Where a 160 A breaker's copper strap meets its moving bridge, a separate contact piece must carry the current, take the arc at every opening and not weld shut. It sits on the flat face of a strap 16 mm wide, and its contact face must lie 1.5 mm above that face; the opposing tip is tungsten-copper, 5 mm wide and 6 mm long, pressed on with an estimated 12 N, and its bridge can shift 0.25 mm to either side. Each breaker has six such places, so 600,000 pieces are needed a year.

Silver tin oxide conducts well and, against tungsten-copper, makes an unlike pair that resists welding. The powder is pressed and sintered, which suits a plain flat block at 600,000 a year and wastes little silver.

- **Width.** At 7 mm it extends 1 mm beyond the 5 mm moving tip on each side. The bridge's 0.25 mm of side play therefore never brings the opposing tip over bare copper, and 0.75 mm is left for errors in placing the piece.
- **Length.** It is 6 mm, the same as its partner, so the faces overlap by 5 × 6 = 30 mm², or 160 / 30 = 5.3 A/mm² if they bear fully.
- **Thickness.** 1.5 mm brings the face to the required height. Less the 0.3 mm of silver backing that brazing needs (see Shape), 1.2 mm is the stock that arcs can wear away.
- **Volume.** 7 × 6 × 1.5 = 63 mm³ keeps the silver to the place where the contacts meet.
- **Shape.** Both faces are flat, one for brazing to the strap and one for contact. Braze does not wet silver tin oxide reliably, so a block of it throughout could come off its strap. The brazing face is therefore a 0.3 mm layer of fine silver, pressed and sintered together with the rest and within the 1.5 mm. The upright corners have a 0.5 mm radius.

CAD program (CadQuery, mm):

```python
"""Fixed tip."""

import cadquery as cq

TIP_T = 1.5  # the lowest 0.3 is fine silver, for brazing; the rest is silver tin oxide

width = 7

result = (
    cq.Workplane("XY")
    .rect(width, 6)
    .extrude(TIP_T)
    .edges("|Z")
    .fillet(0.5)
)
```
